This collar closes the mouth of a hand soap pump's barrel, guides the 11 mm acetal piston stem, ends the return stroke and seats the return spring. Taking the mouth as datum, the barrel is 17.4 mm outside with an 18.3 mm bead whose 45° rear face begins 6.8 mm back, and a flange blocks the way 9.2 mm back; the piston's head, 13.5 mm across, stops level with the mouth. Once the collar is on, a wall of the housing with a 21.4 mm opening is slid over it from the front. The spring is 15 mm inside and 17 mm outside, pushes with 8.1 to 12.3 N and has its seat 1.5 mm outside the mouth, while the pressed button comes to within 12.5 mm. Presses at the button's edge load the stem sideways, in wet and soapy conditions. It goes on by a push, 180,000 times a year.

Side load on the stem calls for the longest guide that fits. The pressed button leaves 12.5 mm, so the guide tube reaches out 12 mm, with an 11.2 mm bore at its outer end that opens slightly inward. Its outside, at most 14.4 mm, also centres the spring.

A flange 1.5 mm thick lies on the barrel's mouth. The spring pushes it from outside and the resting piston's head from inside with the same force, so at rest the snap carries nothing.

The skirt is slit into six fingers 8.8 mm long, which spring over the bead and catch its rear face. They end 0.4 mm short of the barrel's flange and are 20.8 mm across outside, which leaves 0.3 mm all round in the housing's opening. I choose acetal because it is springy. The stem is acetal too, and plain acetal wears and squeaks on itself when the soap film is gone, so the collar must be moulded in a grade lubricated with PTFE or silicone. Injection moulding works without side slides: with the mould parted at the fingers' tips, the cavity leaves first, and the fingers are free to spring off the core over their 45° barbs.

CAD program (CadQuery, mm):

```python
"""Collar. Guides the stem, seats the spring and ends the return stroke. z = 0 lies on the pump's mouth"""

import cadquery as cq

PLAY = 0.2
SEAM = 27
BULKHEAD_R = 10.7
BUTTON_RIM = 72
BORE, STROKE, PUMP_WALL = 14, 9, 1.7
MOUTH = 23.5
PUMP_R, BEAD, BEAD_Z = BORE / 2 + PUMP_WALL, 0.45, MOUTH - 6.8
STEM_D, STEM_L = 11, BUTTON_RIM - SEAM - MOUTH
COLLAR_T, GUIDE_L = 1.5, STEM_L - STROKE - 0.5

seat, groove, outer, barb = PUMP_R + 0.05, PUMP_R + BEAD + 0.05, BULKHEAD_R - 0.3, BEAD_Z - MOUTH
guide = (STEM_D + PLAY) / 2
collar = (
    cq.Workplane("XZ")
    .polyline([
        (guide + 0.12, 0), (seat, 0), (seat, -1.2), (groove, -3), (groove, barb + BEAD), (seat, barb), (seat, barb - 0.5),
        (groove, barb - 2), (outer, barb - 2), (outer - 0.1, COLLAR_T), (guide + 1.6, COLLAR_T), (guide + 1.4, GUIDE_L),
        (guide, GUIDE_L),
    ])
    .close()
    .revolve(360, (0, 0, 0), (0, 1, 0))
)
# slits that part the skirt into fingers
slits = (
    cq.Workplane("XY")
    .workplane(offset=barb - 2)
    .polarArray(groove, 0, 360, 6)
    .rect(4, 1.8)
    .extrude(2 - barb, taper=1)
)

result = collar.cut(slits)
```
